Fingers hold a small spectrophotometer cell by this wall, and its inner side must guide a pipette tip from a wide mouth into a narrow sample chamber. Heights are from the foot and distances from the upright axis: the wall runs from 20 to 45 mm high, with its outer face at 6.25 mm. At the bottom it meets the chamber's wall at 1.5 mm; at the mouth it must leave 5 mm free. Black fused-silica plates stand in front and behind, with inner faces 10 mm apart and a 30° bevel, 0.5 mm deep, inside the rim. No drops may stay on the way down. The pinch, 39 mm high, moves the cell with up to 5 N, and a thumb can press the rim with 50 N. Ethanol and 121 °C steam reach it, and 4,000 a year are needed. Our saws cut square only.

A straight wall would leave a 3.5 mm ledge over the chamber's wall, where tips catch and drops stay. So the inner face is one slope from the mouth's bevel to the chamber: 3.5 mm in over 24.5 mm down, or 8.1° from upright. The wall grows from 1.25 to 4.75 mm thick, and is about 2 mm where the fingers press.

It is black quartz glass, to fuse with the plates beside it without glue. A 5 mm plate is diced square, and the slope is then ground and polished. The slope is flat and open at both sides, so the wheel can run right across. Both walls of a cell are lapped to the 10 mm width together, so that both plates touch fully.

The mouth's bevel continues across this piece. With the 0.4 mm outer bevel it leaves a 0.56 mm flat, and 50 / (0.56 × 10) = 8.9 MPa under the thumb.

CAD program (CadQuery, mm):

```python
"""Upper side. Stands between the upper faces, and is gripped. Fused and then ground as one, the four leave no line.

Drawn lying flat, outer face up: the rim is on y = 0, so the height above the cell's foot is 45 - y.
z points outward, and z = 0 lies 5 mm from the cell's upright axis.
"""

from math import radians, tan
import cadquery as cq

WIDTH = 12.5  # standard cuvette, for a holder of 12.65 to 13
HEIGHT = 45  # standard cuvette
PATH = 10  # standard light path between the windows; also the square of the mouth
WALL = (WIDTH - PATH) / 2
BEAM_Z = 15  # standard beam height; the aperture is centred on it
SLOT_W, SLOT_H = 3, 10  # aperture: the chamber behind it holds the nominal 300 µL
SEAM_Z = BEAM_Z + SLOT_H / 2  # top of the lower unit, and lower edge of the mask
UPPER_H = HEIGHT - SEAM_Z
CHEEK_T = (PATH - SLOT_W) / 2
LEAD_IN, LEAD_ANGLE = 0.5, 30  # bevel inside the mouth: depth, and angle from upright
LEAD_W = LEAD_IN * tan(radians(LEAD_ANGLE))
MOUTH_R = 0.5  # corners of that bevel, at the rim
END_BEVEL = 0.4  # rim and foot
SEAM_BEVEL = 0.1


def inner_plate(height):
    """A wall that stands between two outer plates."""
    return (
        cq.Workplane("XY")
        .box(PATH, height, WALL, centered=(True, False, False))
        .faces(">Z").edges("<Y").chamfer(END_BEVEL)
        .faces(">Z").edges(">Y").chamfer(SEAM_BEVEL)
    )


def lead_in():
    """The cut that runs unbroken round the inside of the mouth."""
    mouth = (
        cq.Sketch()
        .rect(PATH + 2 * LEAD_W, PATH + 2 * LEAD_W)
        .vertices()
        .fillet(MOUTH_R)
    )
    return (
        cq.Workplane("ZX", origin=(0, 0, -PATH / 2))
        .placeSketch(mouth)
        .extrude(LEAD_IN, taper=LEAD_ANGLE)
    )


# The funnel: one slope from the mouth's bevel to the chamber's wall, with no ledge at either end
funnel = (
    cq.Workplane("YZ")
    .polyline([(LEAD_IN, 0), (UPPER_H, -CHEEK_T), (UPPER_H, 0)])
    .close()
    .extrude(PATH / 2, both=True)
)

result = inner_plate(UPPER_H).union(funnel).cut(lead_in())
```
